- Turning half of a six-port valve's face seal; 1,000 a year.
- Datum: centre of the sealing face. Angles run anticlockwise, looking at that face.
- It runs on a lapped alumina land 6.6 mm across, with 0.45 mm holes at 2.5 mm radius every 60° from 0°, and one more at 219°.
- INJECT joins 120° to 180° and 240° to 300°. LOAD is 60° clockwise. The pump's hole at 180° or the one at 219° must be open at every angle.
- A 0.72 mm needle passes through at 0°, 2.5 mm off centre. A PTFE sleeve, 1.68 x 1.5 mm, and a 1.6 mm tube press in from behind with 12 N.
- Drive: four 2.5 mm pins at 5.75 mm radius, 45° and every 90°, standing 2.5 mm out of the shaft. The seal must grip them.
- A steel band of 18 mm bore grips the rim.
- Load 2,800 N, liquid 40 MPa, torque 0.92 N m, 36,500 turns a year, 4 to 80 °C, solvents.

Polyimide is the soft partner to the alumina, so wear falls on this replaceable disc. At 2,800 N the land carries 2,800 / 34.2 = 82 MPa, against 40 MPa of liquid.

Two grooves follow the 2.5 mm radius through 60°. At 0.6 mm wide they cover the 0.45 mm holes with 0.07 mm to spare each side, and leave 0.5 mm of land outside them. Their rounded ends keep the hole at 219° open until 51° of the turn, while the next groove reaches the pump at 48°. They are 0.45 mm deep with rounded bottoms, cut by a fine ball, and hold about 0.7 µL each.

The disc is 3.2 mm thick. A 1.65 mm seat, 2.2 mm deep from behind, squeezes the sleeve and leaves 1 mm of polyimide with a 0.8 mm needle hole. The pins end 0.7 mm below the face. Their 2.48 mm holes grip them, and each carries 920 / (4 x 5.75) = 40 N.

The rim is turned to 18.06 mm for the band. The face is polished last.

CAD program (build123d, mm):

```python
"""Rotor seal. The origin is the centre of its back; the sealing face, the brief's datum, lies at z = 3.2 and looks along +z."""

from math import cos, radians, sin
from build123d import *

DOWEL_PRESS = 2.48
EDGE = 0.3
THROW = 60
PORT_R = 2.5
PORT = {n: (n - 5) % 6 * 60 for n in range(1, 7)}  # 2 pump, 3 column, 1 and 4 loop, 5 and 6 vents
SEAL_D, SEAL_T, SEAL_PRESS, SEAL_PIN_R, SEAL_PINS = 18, 3.2, 0.06, 5.75, (45, 135, 225, 315)
GROOVES, GROOVE_W, GROOVE_DEPTH, GROOVE_ROUND = (PORT[1], PORT[3]), 0.6, 0.45, 0.25
NEEDLE_BORE = 0.8
SEAT_D, SEAT_L, SEAT_MOUTH = 1.65, 2.2, 2.1
BASE = (Align.CENTER, Align.CENTER, Align.MIN)
FLIP = Rot(X=180)


def polar(r, angle):
    return r * cos(radians(angle)), r * sin(radians(angle))


def circle_of(r, angles, z=0):
    return [Pos(*polar(r, a), z) for a in angles]


def rims(part, d):
    return part.edges().filter_by(GeomType.CIRCLE).filter_by(lambda e: abs(2 * e.radius - d) < 0.001).sort_by(Axis.Z)


with BuildPart() as seal:
    Cylinder((SEAL_D + SEAL_PRESS) / 2, SEAL_T, align=BASE)
    chamfer(rims(seal, SEAL_D + SEAL_PRESS), EDGE)
    with BuildSketch(Plane.XY.offset(SEAL_T)):
        for start in GROOVES:
            SlotArc(Edge.make_circle(PORT_R, start_angle=start, end_angle=start + THROW), GROOVE_W)
    extrude(amount=-GROOVE_DEPTH, mode=Mode.SUBTRACT)
    fillet(seal.edges(Select.LAST).group_by(Axis.Z)[0], GROOVE_ROUND)
    with Locations(*circle_of(SEAL_PIN_R, SEAL_PINS)):  # it grips its pins, and is levered off
        Hole(DOWEL_PRESS / 2)
    with Locations(Pos(PORT_R, 0) * FLIP):
        CounterBoreHole(NEEDLE_BORE / 2, SEAT_D / 2, SEAT_L)
    chamfer(rims(seal, SEAT_D)[0], (SEAT_MOUTH - SEAT_D) / 2)

result = seal.part
```
